The input of a strain wave reducer bends a thin ball bearing into an oval, and this is the part that gives the oval its shape, at 2,000 rpm. From the balls' plane, forward positive, the bearing's inner ring runs from -3 to 3 mm. It has a mean bore of 35.56 mm, an outside of 38.2 mm and 0.015 mm of play, and must stand 0.23 mm out on one axis and in on the other. The ball cage, 39.4 mm in bore, starts at -3.5 mm. A coupling disc at -4.1 mm drives through two opposite lugs, 5.97 mm wide and 2.7 mm high, reaching 17 mm radius. A 22 mm shank passes through and may sit 0.2 mm off centre, and a 30 mm washer lies at 3.1 mm. Torque peaks at 1.75 N m. The yearly number is 6,000.

The torque is small and the shape exact, so C45 bar is enough. The blank is turned with a stub to hold it by, the oval is milled with a finishing and a spring pass, and then the stub comes off and the slot is cut.

The oval's mean diameter is 35.575 mm, 0.015 over the bearing's bore. That grips the ring and takes up its play, at about 210,000 x 0.015 / 36.9 = 85 MPa. The long axis measures 36.04 mm and the short one 35.12 mm.

A shoulder 1 mm thick and 37.6 mm across stops the bearing and stays inside the cage. The 22.4 mm bore gives the shank its 0.2 mm of float. The slot is 6 mm wide and 3 mm deep, right across the back on the short axis, so the lugs slide freely and do not bottom. Each flank is held to 0.011 mm, which limits the play.

CAD program (CadQuery, mm):

```python
"""Cam. The oval plug, long axis x, its back on z = 0 and the balls' plane on z = 4. The bearing is pressed on to the shoulder; the slot takes the coupling disc's lugs."""

import cadquery as cq

EDGE = 0.3  # broken edges
CAM_D = 35.56
RING_IN_W = 6
CAM_PRESS = 0.015  # the cam is so much larger than the ring's bore: 85 MPa in the ring, which swells by just the bearing's play
WAVE = 0.23  # the oval stands so far out of its mean circle on the long axis, and so far in on the short one
HUB_D = 22
FLOAT = 0.2  # the hub may stand so far off the cam's centre
FLOAT_BORE = HUB_D + 2 * FLOAT
CAM_SHOULDER_D, CAM_SHOULDER_W = 37.6, 1
SLOT_W, SLOT_DEPTH = 6, 3


def oval(diameter):
    """Half axes of a circle of that diameter, bent as the cam bends it."""
    return diameter / 2 + WAVE, diameter / 2 - WAVE


cam = (
    cq.Workplane("XY")
    .circle(CAM_SHOULDER_D / 2)
    .extrude(CAM_SHOULDER_W)
    .faces(">Z")
    .workplane()
    .ellipse(*oval(CAM_D + CAM_PRESS))
    .extrude(RING_IN_W)
    .faces(">Z")
    .workplane()
    .hole(FLOAT_BORE)
)
cam = cam.faces(">Z").edges().chamfer(EDGE)
cam = cam.faces("<Z").edges(cq.selectors.RadiusNthSelector(0)).chamfer(EDGE)

slot = cq.Workplane("XY").rect(SLOT_W, 2 * CAM_D).extrude(SLOT_DEPTH)

result = cam.cut(slot)
```
